- Closes the hub of a robot wheel and takes the screws that hold the wheel's two halves together.
- Datum: wheel axis and middle plane, z outwards.
- Sits in a round bore of 22 mm radius. The bore's floor is at z = 1.2, the wheel's face at z = 18.5; nothing may stand out of that face.
- Four tapping screws, 2.2 × 9.5 mm, come from behind at radius 13.5, 90° apart. They pass 2.6 mm holes and reach 7.1 mm beyond the bore's floor.
- A centre screw, head 4.8 mm wide and ending at z = 10.9, must stay reachable with a driver.
- At stall the rollers push the halves apart with about 2 N at the rim.
- It is the most visible face of the wheel, and should look well finished and show which of the two mirrored kinds of wheel it sits on.
- 4,000 a year.

Gloss and a spoked relief come free from a polished cavity, so this is black moulded ABS with a 1.0 mm wall.

The cap is 43.4 mm across, which leaves 0.3 mm all round in the bore. Its rim lies at z = 16.2, 2.3 mm behind the wheel's face, where knocks don't reach it.

Four posts, 4.4 mm thick at their ends, run back to the bore's floor and press on it as the screws pull. The halves are clamped between screw heads and posts. A 1.8 mm pilot with a lead-in takes the thread, and it is deeper than the 7.1 mm that the screw needs.

The face is dished 3 mm. Five spoke loops, all swept one way to show the wheel's hand, stand in the dish and tie into a central boss, whose 5.4 mm hole passes the centre screw's head and the driver. Sixteen dimples decorate the rim. The skirt is only 2.4 mm high, since the posts do the locating in height.

The part in CadQuery (millimetres):

```python
"""Hub cap A."""

import math
import cadquery as cq

BORE_R = 22
WEB = 1.2
WHEEL_SCREW_R, WHEEL_SCREWS, WHEEL_SCREW_HOLE = 13.5, 4, 2.6
CAP_Z = 16.2
CAP_WALL = 1.0
CAP_DISH_R, CAP_DISH_DEPTH = 18.6, 3
CAP_BOSS_D, CAP_HOLE = 8.2, 5.4
CAP_POST_D, CAP_PILOT = 4.4, 1.8
CAP_R = BORE_R - 0.3
CAP_SKIRT = CAP_Z - 2.4
CAP_FLOOR = CAP_Z - CAP_DISH_DEPTH
DIMPLES, DIMPLE_R, DIMPLE_D, DIMPLE_TURN = 16, 20.2, 1.5, 12.5
SPOKES, SPOKE_TURN, SPOKE_W = 5, 25, 1.6
SPOKE_LOOP, SPOKE_BENDS = [(4.9, -3.2), (-2.3, -17.3), (2.8, -17), (9.1, -12.8)], (1.3, 6, 1.3)  # its corners, and the radii of the outer three
SPOKE_WEB = [(-1.2, -5.3), (3.1, -6.9), (4.8, -3.4)]  # ties each short spoke to the next long one


def dish(under, rim):
    """The cap's dished face as lines from the axis out to the radius rim, so far under it."""
    flat = (CAP_DISH_R - 5, CAP_FLOOR - under)
    edge = (CAP_DISH_R + under * 0.4, CAP_Z - under)
    return (
        cq.Workplane("XY")
        .moveTo(0, flat[1])
        .lineTo(*flat)
        .tangentArcPoint(edge, relative=False)
        .lineTo(rim, edge[1])
    )


def cap_sides():
    """The cap's show side and its hollow back."""
    top, inside, reach = CAP_Z - 0.35, CAP_R - CAP_WALL, 3 * CAP_R
    section = (
        dish(0, CAP_R - 0.05)
        .lineTo(CAP_R, CAP_SKIRT)
        .lineTo(CAP_R, 0)
        .lineTo(0, 0)
        .close()
    )
    front = (
        cq.Workplane("XZ")
        .placeSketch(cq.Sketch().face(section.val()).vertices(">Y").fillet(0.4).reset())
        .revolve(360, (0, 0, 0), (0, 1, 0))
    )

    loop = cq.Workplane("XY").polyline(SPOKE_LOOP).close().val()
    for corner, radius in zip(SPOKE_LOOP[1:], SPOKE_BENDS):
        bend = cq.Workplane(obj=loop).vertices(cq.selectors.NearestToPointSelector((*corner, 0)))
        loop = loop.fillet2D(radius, bend.vals())
    panel = loop.offset2D(0.25 - SPOKE_W / 2, "intersection")[0]
    panel = panel.fillet2D(0.6, cq.Workplane(obj=panel).vertices(">Y").vals())
    window = (
        cq.Workplane("XY")
        .add(panel)
        .toPending()
        .extrude(CAP_FLOOR - top - 0.2, taper=6)
        .translate((0, 0, top))
    )
    spoke = (
        cq.Workplane("XY")
        .add(loop)
        .toPending()
        .offset2D(SPOKE_W / 2)
        .extrude(top - CAP_FLOOR + 0.2, taper=6)
        .translate((0, 0, CAP_FLOOR - 0.2))
        .cut(window)
        .faces(">Z")
        .edges()
        .fillet(0.35)
    )

    # the long spoke runs on into the boss and out to the rim
    start, end = cq.Vector(*SPOKE_LOOP[0]), cq.Vector(*SPOKE_LOOP[-1])
    way = (start - end).normalized()
    start, end = start + way * 3, end - way * 3.2
    middle = (start + end) * 0.5
    web = (
        cq.Workplane("XY", origin=(0, 0, CAP_FLOOR - 0.2))
        .polyline(SPOKE_WEB)
        .close()
        .extrude(top - CAP_FLOOR - 0.2, taper=4)
    )
    root = (
        cq.Workplane("XY", origin=(0, 0, CAP_FLOOR - 0.2))
        .moveTo(middle.x, middle.y)
        .slot2D((start - end).Length + SPOKE_W - 0.4, SPOKE_W - 0.4, math.degrees(math.atan2(way.y, way.x)))
        .extrude(top - CAP_FLOOR + 0.05, taper=4)
        .union(web)
    )
    turns = cq.Workplane("XY").polarArray(0, SPOKE_TURN, 360, SPOKES)
    front = front.union(turns.eachpoint(lambda loc: spoke.val().moved(loc)))
    front = front.union(turns.eachpoint(lambda loc: root.val().moved(loc)))

    boss = (
        cq.Workplane(obj=cq.Solid.makeCone(
            CAP_BOSS_D / 2, CAP_BOSS_D / 2 - 0.2, CAP_DISH_DEPTH + 0.1, cq.Vector(0, 0, CAP_FLOOR - 0.2)
        ))
        .edges(">Z")
        .fillet(0.8)
    )
    hole = cq.Solid.makeCone(CAP_HOLE / 2 - 0.1, CAP_HOLE / 2, CAP_DISH_DEPTH + 2, cq.Vector(0, 0, CAP_FLOOR - 2))
    dimple = cq.Solid.makeCone(DIMPLE_D / 4, DIMPLE_D / 2, 0.3, cq.Vector(0, 0, CAP_Z + 0.01 - 0.3))
    dimples = (
        cq.Workplane("XY")
        .polarArray(DIMPLE_R, DIMPLE_TURN, 360, DIMPLES)
        .eachpoint(lambda loc: dimple.moved(loc))
    )
    front = front.union(boss).cut(cq.Workplane(obj=hole)).cut(dimples)

    hollow = (
        dish(CAP_WALL, inside)
        .lineTo(inside + 0.05, CAP_SKIRT)
        .lineTo(reach, CAP_SKIRT)
        .lineTo(reach, -15)
        .lineTo(0, -15)
        .close()
    )
    back = (
        cq.Workplane("XZ")
        .placeSketch(cq.Sketch().face(hollow.val()))
        .revolve(360, (0, 0, 0), (0, 1, 0))
    )
    # bosses for the wheel's four screws
    foot = cq.Vector(0, 0, WEB)
    post = cq.Solid.makeCone(CAP_POST_D / 2, CAP_POST_D / 2 + 0.15, CAP_FLOOR - WEB, foot)
    pilot = cq.Solid.makeCone(CAP_PILOT / 2, CAP_PILOT / 2 - 0.11, CAP_FLOOR - CAP_WALL - WEB, foot)
    lead_in = cq.Solid.makeCone(WHEEL_SCREW_HOLE / 2, CAP_PILOT / 2 - 0.1, 0.4, foot)
    screws = cq.Workplane("XY").polarArray(WHEEL_SCREW_R, 0, 360, WHEEL_SCREWS)
    back = (
        back.cut(screws.eachpoint(lambda loc: post.moved(loc)))
        .union(screws.eachpoint(lambda loc: pilot.moved(loc)))
        .union(screws.eachpoint(lambda loc: lead_in.moved(loc)))
    )
    return front, back


def make_hub_cap_a():
    front, back = cap_sides()
    return front.cut(back)


result = make_hub_cap_a()
```
